Background: at the rear of a small tracked robot, each track turns round a free wheel built from two discs on a hub.

Requirements for the disc:
- Sits on a hub spigot 13 mm in diameter and 2 mm long, against a shoulder.
- Joined to its twin, 18 mm away, by three M3 pillars on a 10 mm radius.
- Supports the track links by their round hinge knuckles, which come to 17.22 mm from the axis; between the knuckles, the links have open tooth windows over the disc. It drives nothing.
- The track's guide horns pass between the discs, 0.6 mm from each one, and must not catch.
- The pair carries up to 94 N when a track stalls.
- 4,000 a year, so every operation counts.

With nothing to drive, the disc needs only a smooth round rim, a centre hole and three screw holes. That is a flat laser-cut part. I choose 2 mm 5052-H32, which fills the 2 mm spigot exactly and meets the hub's shoulder as the screws pull it onto the pillars.

The rim radius is 17.2 mm, just under the links' knuckles. The centre hole is 13.2 mm, 0.1 mm clear all round, so the spigot centres the disc without pressing. The 3.4 mm pillar holes leave 1.7 mm of metal to that hole. This is enough, because the spigot takes the radial load and the screws only clamp.

Three curved windows, 5 mm wide, save weight between the pillars. Tumbling after the cut removes the burrs that would catch the guide horns.

CAD program (build123d, mm):

```python
"""Idler disc."""

import math
from build123d import *

SHEET = 2
CLEAR = {2: 2.2, 2.5: 2.7, 3: 3.4, 4: 4.5}  # clearance holes
LINK_PITCH = 10
TEETH = 12
LINK_R = LINK_PITCH / 2 / math.tan(math.pi / TEETH)
RIM_R = 17.2
TOOTH_R = 21
WHEEL_PILLAR_R = 10
HUB_SPIGOT_D = 13
FOOT = (Align.CENTER, Align.CENTER, Align.MIN)
CUT = Mode.SUBTRACT


def outline(points, plane=Plane.XY):
    """A closed outline; a third number rounds that corner."""
    with BuildSketch() as sketch:
        with BuildLine():
            Polyline(*[p[:2] for p in points], close=True)
        make_face()
        for x, y, radius in (p for p in points if len(p) == 3):
            fillet(sketch.vertices().sort_by_distance((x, y, 0))[0], radius)
    face = sketch.sketch.face()
    return plane * (face if face.normal_at().Z > 0 else -face)


def polar(radius, angle):
    return radius * math.cos(math.radians(angle)), radius * math.sin(math.radians(angle))


WHEEL_HOLES = [polar(WHEEL_PILLAR_R, 120 * k) for k in range(3)]


def wheel_disc(toothed):
    """Rim, three windows and three pillar holes."""
    with BuildSketch() as disc:
        Circle(RIM_R)
        if toothed:
            with PolarLocations(0, TEETH):
                add(outline([(RIM_R - 1, -2.6), (LINK_R, -2.6, 3), (TOOTH_R, -1.5, 0.6), (TOOTH_R, 1.5, 0.6), (LINK_R, 2.6, 3), (RIM_R - 1, 2.6)]))
        for k in range(3):
            SlotArc(Edge.make_circle(11.7, start_angle=120 * k + 38, end_angle=120 * k + 82), 5, mode=CUT)
        with Locations(*WHEEL_HOLES):
            Circle(CLEAR[3] / 2, mode=CUT)
    return disc.sketch


with BuildPart() as disc:
    extrude(wheel_disc(False), SHEET)
    Cylinder(HUB_SPIGOT_D / 2 + 0.1, SHEET, align=FOOT, mode=CUT)

result = disc.part
```
